We need the wall half of an outdoor isolator's enclosure: IP65, −25 to +70 °C, 50,000 a year. Datum: centre of its back, y up, z outward, in mm. The lid meets it at z 45 on a 115 × 175 outline. The lid's 3 mm gasket, recessed 1 mm, runs 2 mm inside the edge and passes inside the lid screws; squeeze it 20 to 25%. Those M8 screws enter bought inserts (hole 9.6, length 9.5) at y ±76, through which a 6 mm driver reaches two 4 mm wall screws. A 35 mm top-hat rail lies across at z 8.5, on M4 inserts (hole 5.6, length 6.5) at x ±45.2. Each end has two entries for M20 or M25 glands at x ±30, z 22, closed until used. The shell has no earth connection. A 6 N·m twist puts 39 N across each lid screw.

The shell covers live parts and has no earth connection, so it is injection moulded in polycarbonate, which insulates, with 3 mm walls. A tongue 1.7 mm high enters the lid's groove and squeezes the gasket by 0.7 mm, or 23%.

Tongue and gasket pass inside the lid screws, which leaves the screw pillars outside the seal. A pocket 15 mm wide can therefore open through the end wall under each pillar, and the 9 × 5 mm slot for the wall screw lets no water in. The insert's hole runs on into the pocket for the driver.

Pads stand 1.5 mm proud of the back. Behind the 7.5 mm deep holes for the rail inserts they leave 2.5 mm of plastic instead of 1 mm.

Each cable entry is a closed skin with two grooves. They leave 0.6 mm at 20.5 mm diameter and 1 mm at 25.5 mm, so the smaller ring breaks first. Entries and pockets face sideways and need a slide at each end.

CAD program (build123d, mm):

```python
"""Base."""

from collections import namedtuple
from math import radians, tan
from build123d import *

DRAFT = 0.5
CUT, SIDES = Mode.SUBTRACT, (1, -1)
WIDTH, HEIGHT, CORNER_R, SHELL_DRAFT = 115, 175, 6, 1.5
BASE_H = 45
BACK_R = 2
SEAM = 0.5
WALL = 3
KNOCKOUT_X, KNOCKOUT_Z, KNOCKOUT_SINK, KNOCKOUT_DS = 30, 22, 0.8, (25.5, 20.5)  # holes for M25 and M20 glands, IEC 62444
KNOCKOUT_SKINS = (1, 0.6)  # the inner ring breaks first
DIMPLE_X, DIMPLE_Z, DIMPLE_D = 44.5, 5.2, 6
POCKET_W, POCKET_H, POCKET_Z, BEVEL_H, PAD_D, PAD_H = 15, 30, 2.5, 7, 18, 1.5
POCKET_L, WALL_SLOT = 18.5, (9, 5)
SCREW_Y = 76
LID_THREAD = 8
LID_PITCH = 1.25
DETOUR_R, HOLLOW_R, PILLAR_CORE_Y = 5.5, 5, 84.3
SEAL_LINE = 2
TONGUE_W = 1.2
TONGUE_H = 1.7
SKIN = 2.4
TROUGH_W = 27
RAIL_Z = 8.5
RAIL_SCREW_X = 45.2
RAIL_BOSS = 11
Insert = namedtuple("Insert", "thread pitch length knurl hole flange")
LID_INSERT, RAIL_INSERT, FLANGE_T = Insert(LID_THREAD, LID_PITCH, 9.5, 10.3, 9.6, 12), Insert(4, 0.7, 6.5, 6.3, 5.6, 7.5), 1
RIB = 1.5


def level(z):
    return Plane.XY.offset(z)


def drafted(amount, angle=DRAFT, mode=Mode.ADD, axis=Axis.Z):
    """Extrudes the last sketch with draft: it narrows away from the sketch."""
    prisms = extrude(amount=amount, dir=axis.direction, mode=Mode.PRIVATE).solids()
    root = Plane(prisms[0].faces().sort_by(axis, reverse=amount < 0)[0])
    add([prism.draft(prism.faces().filter_by(axis, reverse=True), root, -angle) for prism in prisms], mode=mode)


def both_ends(y, x=0, z=0):
    """A place and its twin, half a turn about z."""
    return [Rot(0, 0, turn) * Pos(x, y, z) for turn in (0, 180)]


def sealed_room(inset):
    """The rim's outline, set in; it passes inside the lid screws."""
    with BuildSketch() as s:
        Rectangle(WIDTH - 2 * inset, HEIGHT - 2 * inset)
        with Locations(both_ends(HEIGHT / 2)):
            SlotCenterToCenter(HEIGHT - 2 * SCREW_Y, 2 * (DETOUR_R + inset), 90, mode=CUT)
        rows = s.vertices().group_by(Axis.Y)
        fillet(rows[0] + rows[-1], CORNER_R - inset)
    return s.sketch


def seal_band(width):
    with BuildSketch() as s:
        add(sealed_room(SEAL_LINE - width / 2))
        add(sealed_room(SEAL_LINE + width / 2), mode=CUT)
    return s.sketch


def knockout():
    """A shallow recess about y with a break-out groove for each gland size."""
    with BuildPart() as p:
        with BuildSketch():
            Rectangle(KNOCKOUT_DS[0] / 2, 2 * KNOCKOUT_SINK, align=(Align.MIN, Align.CENTER))
            for d, skin in zip(KNOCKOUT_DS, KNOCKOUT_SKINS):
                with Locations((d / 2, 0)):
                    Polygon((-0.6, skin - WALL), (-0.1, skin - WALL), (0.05, KNOCKOUT_SINK), (-1.2, KNOCKOUT_SINK), align=None)
        revolve(axis=Axis.Y)
    return p.part


def end_wall(z):
    return HEIGHT / 2 - (BASE_H - z) * tan(radians(SHELL_DRAFT))


def on_end_walls(x, z):
    return [end * Rot(-SHELL_DRAFT, 0, 0) for side in SIDES for end in both_ends(end_wall(z), side * x, z)]


def fixing_pocket():
    """Room for a wall screw under the lid screw's pillar, with the bevel over its mouth."""
    top = POCKET_Z + POCKET_H
    with BuildPart() as p:
        with BuildSketch(Plane.XZ), Locations((0, POCKET_Z + POCKET_H / 2)):
            Rectangle(POCKET_W, POCKET_H)
        drafted(-POCKET_L, axis=Axis.Y)
        fillet(p.edges().filter_by(Axis.Z).group_by(Axis.Y)[0], POCKET_W / 2 - 0.5)
        with BuildSketch(Plane.YZ):
            Polygon((0, top + BEVEL_H), (-2, top - 1), (0, top - 1), align=None)
        extrude(amount=POCKET_W / 2, both=True)
    return p.part


with BuildPart() as room:
    with BuildSketch(level(BASE_H)):
        add(sealed_room(WALL))
    drafted(WALL - BASE_H, SHELL_DRAFT)
    fillet(room.edges().group_by(Axis.Z)[0], WALL / 3)
    with BuildSketch(level(POCKET_Z + POCKET_H + WALL)), Locations(both_ends(HEIGHT / 2)):
        SlotOverall(2 * (POCKET_L + SKIN), POCKET_W + 2 * SKIN, 90)
    drafted(-BASE_H, -DRAFT, CUT)
with BuildPart() as p:
    with BuildSketch(level(BASE_H)):
        RectangleRounded(WIDTH, HEIGHT, CORNER_R)
    drafted(-BASE_H, SHELL_DRAFT)
    fillet(p.edges().group_by(Axis.Z)[0], BACK_R)
    chamfer(p.edges().group_by(Axis.Z)[-1], SEAM)
    with BuildSketch(level(BACK_R)):  # pads that stand on the wall
        with Locations(both_ends(SCREW_Y)):
            Circle(PAD_D / 2)
        with GridLocations(RAIL_SCREW_X, 0, 3, 1):
            Circle(RAIL_BOSS / 2 - 1)
    drafted(-BACK_R - PAD_H, SHELL_DRAFT)
    add(room.part, mode=CUT)
    with BuildSketch(level(BASE_H)):
        add(seal_band(TONGUE_W))
    extrude(amount=TONGUE_H)
    with Locations(on_end_walls(KNOCKOUT_X, KNOCKOUT_Z)):
        add(knockout(), mode=CUT)
    with Locations(on_end_walls(DIMPLE_X, DIMPLE_Z)):
        Cone(DIMPLE_D / 2 + 0.1, DIMPLE_D / 2 - 0.1, 2 * KNOCKOUT_SINK, rotation=(90, 0, 0), mode=CUT)
    with Locations(both_ends(HEIGHT / 2)):
        add(fixing_pocket(), mode=CUT)
    with BuildSketch(level(WALL)), Locations(both_ends(SCREW_Y)):  # wall screws: a size 2 driver reaches them through the inserts
        SlotOverall(*WALL_SLOT, 90)
    drafted(-WALL - PAD_H, -DRAFT, CUT)
    with Locations(both_ends(SCREW_Y, z=BASE_H)):
        CounterBoreHole(LID_INSERT.hole / 2, LID_INSERT.flange / 2, FLANGE_T, BASE_H / 2)
    with BuildSketch(level(BASE_H)), Locations(both_ends(PILLAR_CORE_Y)):  # coring of the pillars
        SlotOverall(2 * HOLLOW_R, RIB)
    drafted(1 - LID_INSERT.length, mode=CUT)
    with Locations(both_ends(HEIGHT / 2, z=BASE_H)):  # drains of the screw wells
        Box(POCKET_W, WALL, 2 * SEAM, mode=CUT)
        Box(HOLLOW_R, 4 * WALL, 2 * SEAM, mode=CUT)
    with BuildSketch(level(RAIL_Z)):  # bosses and ribs under the rail
        with Locations(both_ends(0, RAIL_SCREW_X)):
            Circle(RAIL_BOSS / 2)
        with GridLocations(2 * RAIL_SCREW_X / 3, 0, 4, 1):
            Rectangle(RIB, TROUGH_W)
    drafted(WALL - RAIL_Z, -DRAFT)
    with Locations(both_ends(0, RAIL_SCREW_X, RAIL_Z)):
        CounterBoreHole(RAIL_INSERT.hole / 2, RAIL_INSERT.flange / 2, FLANGE_T, RAIL_INSERT.length + 1)

result = p.part
```
